Design the link by which a servo bends a prosthetic finger. Side view, x forward and z toward the palm, in mm:
- The finger turns about x 0, z 4.5, through 90° toward the palm.
- Its driven pin, 2 mm, starts at x −5.5, z −5.0 and ends at x 9.5, z −1.0. It crosses a slot 2 mm wide.
- The servo shaft is at x −19, z −17. The horn is 8 mm long and carries a 3 mm shoulder screw. It turns from 191° to 48°, counted from +x toward +z.
- A fixed round lug of 2.3 mm radius stands in the link's plane at x 4.4, z 0.55.
- The link pushes with up to 190 N when the servo stalls.
- 100 a year; both joints must turn freely for years without care.

The two pins are 25.3 mm apart. With the finger curled, a straight bar 3.6 mm wide would overlap the fixed lug by 0.6 mm. So the bar is bent 4 mm from the finger's pin, 1.2 mm off the line of its eyes, and clears the lug by about 0.4 mm.

The bend costs some stress. At 190 N, direct load gives 35 MPa and bending about 73, together 108 MPa, half the yield of stainless 304. That allows 1.5 mm sheet, which leaves 0.25 mm on each side in the 2 mm slot.

The outline is laser-cut, bend included, so nothing has to be folded. The holes are then reamed to 2.1 and 3.1 mm, because a raw cut edge would wear the pins. Each eye keeps 1.35 mm of metal round its hole.

CAD program (build123d, mm):

```python
"""Short link, as it lies with the finger open. The side view's x and z are drawn as X and Y, from the same origin; the sheet's thickness is along Z."""

import math
from build123d import *

CUT = Mode.SUBTRACT
PIN_FREE = 2.1
AXLE_FREE = 3.1
SHEET = 1.5
LINK_WIDTH = 3.6
LINK_BEND = 3
LINK_EYE = 2.4
HORN_EYE = 2.9
HORN = 8
LONG_HORN = 9
KNUCKLE = (0, 4.5)
CRANK = (11, 240)
SHORT_DRIVE = dict(shaft=(-19, -17), horn=(HORN, 191), head_posts=False, bends=[(-8.2, -8.2, LINK_WIDTH)], leg=10)
DRIVES = {"index": dict(SHORT_DRIVE, side=1),
          "middle": dict(shaft=(-65, -17), horn=(LONG_HORN, 165), head_posts=True, bends=[(-10.4, -8.9, 3.5), (-60, -8.9, 3.6)], leg=6.6, side=1),
          "ring": dict(shaft=(-43, -2.7), horn=(HORN, 151), head_posts=True, bends=[(-8.6, -8.4, 4.5), (-40.2, -7.8, 5.3)], leg=10, side=1),
          "little": dict(SHORT_DRIVE, side=-1)}


def polar(centre, radius, angle):
    return (centre[0] + radius * math.cos(math.radians(angle)), centre[1] + radius * math.sin(math.radians(angle)))


CRANK_PIN = polar(KNUCKLE, *CRANK)


def horn_pin(name):
    return polar(DRIVES[name]["shaft"], *DRIVES[name]["horn"])


pin = CRANK_PIN
bends = DRIVES["index"]["bends"]
horn = horn_pin("index")

points, widths = [Vector(p[:2]) for p in (pin, *bends, horn)], [LINK_WIDTH, *(bend[2] for bend in bends), LINK_WIDTH]
normals = [Vector(a.Y - b.Y, b.X - a.X).normalized() for a, b in zip(points, points[1:])]
halves = [(m + n) * (w / 2 / (1 + m.dot(n))) for w, m, n in zip(widths, normals[:1] + normals, normals + normals[-1:])]
with BuildPart() as link:
    with BuildSketch():
        with BuildLine():
            for side in (1, -1):
                FilletPolyline(*(p + h * side for p, h in zip(points, halves)), radius=LINK_BEND)
            for k in (0, -1):
                Line(points[k] + halves[k], points[k] - halves[k])
        make_face()
        for centre, eye, d in ((pin, LINK_EYE, PIN_FREE), (horn, HORN_EYE, AXLE_FREE)):
            with Locations(centre):
                Circle(eye)
                Circle(d / 2, mode=CUT)
    extrude(amount=SHEET, dir=(0, 0, 1))

result = link.part
```
